- Top of a wafer robot's column. It closes the tube and seats the gear that swings the arm.
- Datum: tube axis; top face z = 0.
- Tube below: 127 outside, bore 121.5 for 20 mm, end face at z = -3; six M4 screws come in at z = -12, at 15° and every 60° on.
- Gear above: 90 mm flange, sunk 2, twelve M3 on an 84 circle from 15°. Its grease must stay in.
- Gear shaft: 25 mm, in a bearing 37 x 7 at z = -12 to -5, with a 33 x 4 shaft seal below. The bearing's inner ring must be backed from below while the shaft is pressed in.
- Radius 52: 8 mm stop pins at 220.5° and 359.5°, an M5 x 0.5 sensor at 270°.
- Motor bracket: meets the underside at z = -20, M4 at x = ±33, y = 5 and 19.
- Loads: 25 N m tilting, 56 N m about the axis.
- Quantity: 300 a year.

Nearly every seat is round and shares one axis, so the head is turned from 6061-T6 bar. The spigot and the seal's seat come first. The part is then chucked on the spigot, and the gear and bearing seats are cut together, because their alignment sets how the shaft runs.

The spigot is 121.46 across for the 121.5 bore. A 3 mm lip of 127 rests on the tube's end.

Under the bearing a ledge of 30 mm bore separates it from the seal. It is wide enough for a tube anvil to reach the inner ring. The seal's seat, 5 deep, opens downward, so the seal goes in last. A well 1.2 deep under the gear's flange squeezes a 1.5 mm O-ring.

The stop pins' holes are reamed right through the 20 mm, which gives the pins a long hold against the arm's blows.

The part in CadQuery (millimetres):

```python
"""Column head."""

import math
import cadquery as cq


def polar(radius, angle, centre=(0, 0)):
    return centre[0] + radius * math.cos(math.radians(angle)), centre[1] + radius * math.sin(math.radians(angle))


def ring(diameter, count, start=0, centre=(0, 0)):
    return [polar(diameter / 2, start + 360 * k / count, centre) for k in range(count)]


def grid(firsts, seconds):
    return [(a, b) for a in firsts for b in seconds]


def both(*values):
    return [side * value for value in values for side in (-1, 1)]


PITCH = {3: 0.5, 4: 0.7, 5: 0.8, 6: 1, 8: 1.25}  # ISO 261, coarse
CLEARANCE = {3: 3.4, 4: 4.5, 5: 5.5, 6: 6.6, 8: 9}  # ISO 273, medium
BEARING = {"6800": (10, 19, 5), "6804": (20, 32, 7), "6805": (25, 37, 7), "7001": (12, 28, 8), "71805": (25, 37, 7), "71902": (15, 28, 7)}
LEAD_IN = 0.5
PILOT_PLAY = 0.04
PRESS = 0.02  # pressed dowels and outer rings: the hole is reamed or bored this much under
DOWEL_LEAD = 0.3
REACH_RANGE = (-35, 75)
TABLE_T = 20
COLUMN_D = 127
COLUMN_SEAT = 121.5
HEAD_LIP = 3
COLUMN_SCREW_IN, COLUMN_ANGLES = 9, (15, 75, 135, 195, 255, 315)
GEAR_D = 90
GEAR_SEAT = -2
GEAR_SCREWS = ring(84, 12, 15)
LOW_BEARING = -12
OUTER_SHOULDER = 33
WAVE_SEAT = BEARING["6805"][1] - PRESS / 2  # K7, so that the thin rings keep their play
GEAR_RING = {"seat": 75, "hub": 52}
SEAL_LEDGE, LEDGE_UNDER, LEDGE_TOP = 30, -15, -13
RING_CORD, RING_DEPTH = 1.5, 1.2  # the O-rings are squeezed by 20%
RING_WELL = {where: inside + 2 * RING_CORD for where, inside in GEAR_RING.items()}
PIN_R = 52
PIN_D = 8
PIN_LEAD = 14.5
SENSOR_D = 5
DECK_TURN = 90
DECK_SCREWS = grid((5, 19), both(33))
SHOULDER_PINS = [polar(PIN_R, 270 + REACH_RANGE[0] - PIN_LEAD), polar(PIN_R, 270 + REACH_RANGE[1] + PIN_LEAD)]
SHOULDER_HOME = polar(PIN_R, 270)


def tap(body, plane, points, size, depth):
    """A blind thread, drilled three pitches deeper."""
    return (
        body.copyWorkplane(cq.Workplane(plane))
        .pushPoints(points)
        .cboreHole(size - PITCH[size], size, depth, depth + 3 * PITCH[size])
    )


def edged(profile, lead=LEAD_IN):
    """A turned profile of (diameter, z) as (radius, z), with a chamfer on each outside corner; a third number sets that chamfer."""
    points = [cq.Vector(corner[0] / 2, corner[1]) for corner in profile]
    sense = sum(a.cross(b).z for a, b in zip(points, points[1:] + points[:1]))
    corners = []
    for k, point in enumerate(points):
        before, after = points[k - 1] - point, points[(k + 1) % len(points)] - point
        size = profile[k][2] if len(profile[k]) > 2 else min(lead, 0.3 * before.Length, 0.3 * after.Length)
        outside = after.cross(before).z * sense > 0 and point.x > 0 and size > 0
        corners += [point + before.normalized() * size, point + after.normalized() * size] if outside else [point]
    return [(point.x, point.y) for point in corners]


COLUMN_HEAD = [(OUTER_SHOULDER, -TABLE_T), (COLUMN_SEAT - PILOT_PLAY, -TABLE_T), (COLUMN_SEAT - PILOT_PLAY, -HEAD_LIP), (COLUMN_D, -HEAD_LIP), (COLUMN_D, 0),
               (GEAR_D, 0), (GEAR_D, GEAR_SEAT), (RING_WELL["seat"], GEAR_SEAT), (RING_WELL["seat"], GEAR_SEAT - RING_DEPTH), (WAVE_SEAT, GEAR_SEAT - RING_DEPTH),
               (WAVE_SEAT, LOW_BEARING), (OUTER_SHOULDER, LOW_BEARING), (OUTER_SHOULDER, LEDGE_TOP), (SEAL_LEDGE, LEDGE_TOP), (SEAL_LEDGE, LEDGE_UNDER), (OUTER_SHOULDER, LEDGE_UNDER)]

head = cq.Workplane("XZ").polyline(edged(COLUMN_HEAD)).close().revolve(360, (0, 0, 0), (0, 1, 0))

# The threads for the gear, the reamed holes for the stop pins and the threaded hole for the home sensor
head = tap(head, cq.Plane((0, 0, GEAR_SEAT), (1, 0, 0), (0, 0, 1)), GEAR_SCREWS, 3, 8)
head = (
    head.copyWorkplane(cq.Workplane("XY"))
    .pushPoints(SHOULDER_PINS)
    .cskHole(PIN_D - PRESS, PIN_D - PRESS + 2 * DOWEL_LEAD, 90)
)
head = (
    head.copyWorkplane(cq.Workplane(cq.Plane((*SHOULDER_HOME, -TABLE_T), (1, 0, 0), (0, 0, -1))))
    .pushPoints([(0, 0)])
    .cboreHole(SENSOR_D, CLEARANCE[5], TABLE_T / 2)
)

# The threads for the deck, from below
head = tap(head, cq.Plane((0, 0, -TABLE_T), (*polar(1, DECK_TURN), 0), (0, 0, -1)), DECK_SCREWS, 4, 8)

# The radial threads for the column
for angle in COLUMN_ANGLES:
    side = cq.Plane((*polar(COLUMN_SEAT / 2, angle), -HEAD_LIP - COLUMN_SCREW_IN), (0, 0, 1), (*polar(1, angle), 0))
    head = tap(head, side, [(0, 0)], 4, 8)

result = head
```
